- It holds a robot's only castor, and carries the batteries above it.
- Datum: robot's centre line, y rearward from the wheel axle, z from the floor.
- Below: a deck with its top at z 56, and M5 screws from underneath at (±91, 100) and (±91, 208).
- Castor: 100 mm high, swivel axis at (0, 190), four M8 screws on 61.5 by 51.5 mm. Its wheel runs 30 mm off that axis, and sweeps a 68 mm radius.
- Above: a flat tray with 12.4 kg of batteries. It takes M5 screws at (±55, 115), and two M6 tie rods at (±48, 169). The castor's screws pass through it too, and their nuts stand on its floor.
- Room: drive motors reach back to y 82, and post feet begin at x ±122. Two blocks of the shell's rear panel stand on the deck, with their nearest corners at (±102, 213).
- When the robot is pushed backward, the castor can take all 471 N.
- Indoors; 100 a year.

The castor is taller than the space under the deck, so it needs a raised seat that straddles it. A hat section does this in one sheet: 3 mm S235, laser cut, with four bends, then powder coated. It needs no welding.

The seat's underside lies at z 100, the castor's height. The legs are 148 mm apart inside, which leaves 6 mm beside the castor's sweep. The bridge runs from y 86 to 226, clear of the motors and past the rear castor screws. Its feet reach out to x ±101, short of the posts and 1 mm short of the shell's blocks.

With the wheel swung to one side, that side carries 471 × 104 / 148 = 331 N over a lever of 74 − 30.75 = 43 mm, or 14.3 N m. If only the 72 mm of width centred on the castor works, less two 9 mm holes, the section modulus is 81 mm³ and the stress 177 MPa. S235 yields at 235.

The M5 and M6 holes are sized for pressed nuts, since no spanner reaches in once the batteries' tray is on.

The model, in build123d:

```python
"""Castor bridge."""

from build123d import *

BASE_Z = 56
CASTOR_Y = 190
CASTOR_H = 100
CASTOR_HOLES = (61.5, 51.5)
BRIDGE_T, BRIDGE_X, BRIDGE_FOOT, BRIDGE_YS = 3, 74, 101, (86, 226)
BRIDGE_SCREWS = [(x, y) for x in (-91, 91) for y in (100, 208)]
BATTERY_Y = 169
TRAY_SCREWS = [(-55, 115), (55, 115)]
TIE_X = 48
CLINCH = {3: (4.2, 6.3, 1.5), 4: (5.4, 7.9, 2), 5: (6.4, 8.7, 2), 6: (8.7, 11, 4)}  # hole, body, height
CLEAR = {3: 3.4, 4: 4.5, 5: 5.5, 6: 6.6, 8: 9}
DOWN = (Align.CENTER, Align.CENTER, Align.MAX)
CUT = Mode.SUBTRACT


def grid(x, y, middle=(0, 0)):
    """The four corners, x and y to either side of the middle."""
    return [(middle[0] + i * x, middle[1] + j * y) for i in (-1, 1) for j in (-1, 1)]


def nearest(shapes, point):
    return min(shapes, key=lambda s: (s.center() - Vector(point)).length)


def outline(points, plane=Plane.XY):
    """A closed sketch through points; a third number rounds that corner."""
    with BuildSketch(plane) as sketch:
        with BuildLine():
            Polyline(*[p[:2] for p in points], close=True)
        make_face()
        for x, y, r in (p for p in points if len(p) == 3):
            fillet(nearest(sketch.vertices(), (x, y)), r)
    return sketch.sketch


def folded(points, thickness, plane):
    """The section of bent sheet, which lies to the left of the way through points. Inside radii are one thickness."""
    points = [Vector(p) for p in points]
    normals = [Vector(0, 0, 1).cross(b - a).normalized() for a, b in zip(points, points[1:])]
    near, far = [], []
    for p, a, b in zip(points, normals[:1] + normals, normals + normals[-1:]):
        q, turn = p + (a + b) * (thickness / (1 + a.dot(b))), a.cross(b).Z
        radii = [] if abs(turn) < 1e-6 else [2 * thickness, thickness][:: 1 if turn > 0 else -1]
        near.append((p.X, p.Y, *radii[:1]))
        far.append((q.X, q.Y, *radii[1:]))
    return outline(near + far[::-1], plane)


def bores(places, d, depth=None):
    """Holes in the part that is being built, down each place's -z; without a depth, through a thin wall."""
    with Locations(*places):
        Cylinder(d / 2, depth or 16, align=DOWN if depth else Align.CENTER, mode=CUT)


TRAY_Z = CASTOR_H + BRIDGE_T
CASTOR_SCREWS = grid(CASTOR_HOLES[0] / 2, CASTOR_HOLES[1] / 2, (0, CASTOR_Y))
TIE_RODS = [(s * TIE_X, BATTERY_Y) for s in (-1, 1)]

out = BRIDGE_X + BRIDGE_T
half = [(-BRIDGE_FOOT, BASE_Z), (-BRIDGE_X, BASE_Z), (-BRIDGE_X, CASTOR_H)]
with BuildPart() as bridge:
    extrude(folded(half + [(-x, z) for x, z in half[::-1]], BRIDGE_T, Plane.XZ.offset(-BRIDGE_YS[0])), BRIDGE_YS[1] - BRIDGE_YS[0], dir=(0, 1, 0))
    bores([(*p, TRAY_Z) for p in CASTOR_SCREWS], CLEAR[8])
    bores([(*p, TRAY_Z) for p in TRAY_SCREWS] + [(*p, BASE_Z) for p in BRIDGE_SCREWS], CLINCH[5][0])
    bores([(*p, TRAY_Z) for p in TIE_RODS], CLINCH[6][0])

result = bridge.part
```
